A glass-filled nylon fan, 56 mm across, has to run true on a steel motor shaft at 24,000 rpm and come off again for service. This piece is the metal core that the nylon, with a 19 mm hub, is moulded around. The shaft's ground tail is 10.02 mm in diameter and 12 mm long, measured from a 12 mm shoulder to its end face, which has an M4 thread. A screw and a washer, 12 mm across with a 4.3 mm hole, hold the fan on and must clamp the metal, not bottom on the shaft. The tail can warm by 80 K. The order is 3,000 a year.

Nylon pressed straight on the shaft would creep and lose its centre, so the grip is metal on metal. The bore is 10.00 mm, a 0.02 mm press fit. Brass grows about 8 millionths per kelvin more than steel; over 80 K that costs 0.006 mm, so the fit stays tight.

C360 turns quickly and does not rust onto the shaft, which matters when the fan has to be drawn off. The length is 12.5 mm: it stands 0.5 mm proud of the tail, so the washer presses it against the shoulder. Outside it is 14 mm over the crests of its knurl, which leaves 2.5 mm of nylon in the hub. The nylon would grip a plain outside only by its shrinkage: once the hub warms and creeps, the fan could turn on the brass, or slide off it when drawn. So a straight knurl of 0.8 mm pitch, 0.3 mm deep, keeps it from turning, and three ring grooves, 1.5 mm wide and 0.5 mm deep, keep it from sliding. The tail has a 1.5 mm relief at the shoulder and a 0.5 mm chamfer at its end, so the press fit bears on 10 mm of its length. That is about 50 MPa on 314 mm2, so at a friction of 0.15 it takes about 2.4 kN to draw the fan off. The grooves' shoulders offer the nylon 49 mm2, which makes 49 MPa; damp glass-filled nylon stands about 100 at room temperature. Under the knurl 1.7 mm of brass remains, under the grooves 1.5 mm. The knurl is rolled before the bore is finished, so that the bore stays round. Both ends of the bore have a 0.3 mm lead-in, so either end can go on first.

CAD program (build123d, mm):

```python
"""Fan bush."""

from build123d import *

TAIL_AT = -21
FAN_AT = -9
TAIL_D = 10
BUSH_OD = 14
BUSH_LONG = FAN_AT - TAIL_AT + 0.5
KNURLS, KNURL_DEEP = 56, 0.3  # straight, 0.8 pitch: keeps the nylon from turning
GROOVES, GROOVE_LONG, GROOVE_D = (2, 5.5, 9), 1.5, 13  # keep it from sliding off


def turned(profile, mode=Mode.ADD):
    """Revolves a list of (diameter, z) about Z."""
    return revolve(Face(Wire.make_polygon([(d / 2, 0, z) for d, z in profile])), Axis.Z, mode=mode)


BUSH_BORE = [(TAIL_D + 0.6, BUSH_LONG), (TAIL_D, BUSH_LONG - 0.3), (TAIL_D, 0.3), (TAIL_D + 0.6, 0)]

with BuildPart() as bush:
    turned([*BUSH_BORE, (BUSH_OD, 0), (BUSH_OD, BUSH_LONG)])
    for z in GROOVES:
        turned([(GROOVE_D, z), (BUSH_OD + 1, z), (BUSH_OD + 1, z + GROOVE_LONG), (GROOVE_D, z + GROOVE_LONG)], Mode.SUBTRACT)
    with BuildSketch():
        with PolarLocations(BUSH_OD / 2, KNURLS):
            RegularPolygon(KNURL_DEEP, 4)  # its inner corner cuts a 90 degree V
    extrude(amount=BUSH_LONG, mode=Mode.SUBTRACT)

result = bush.part
```
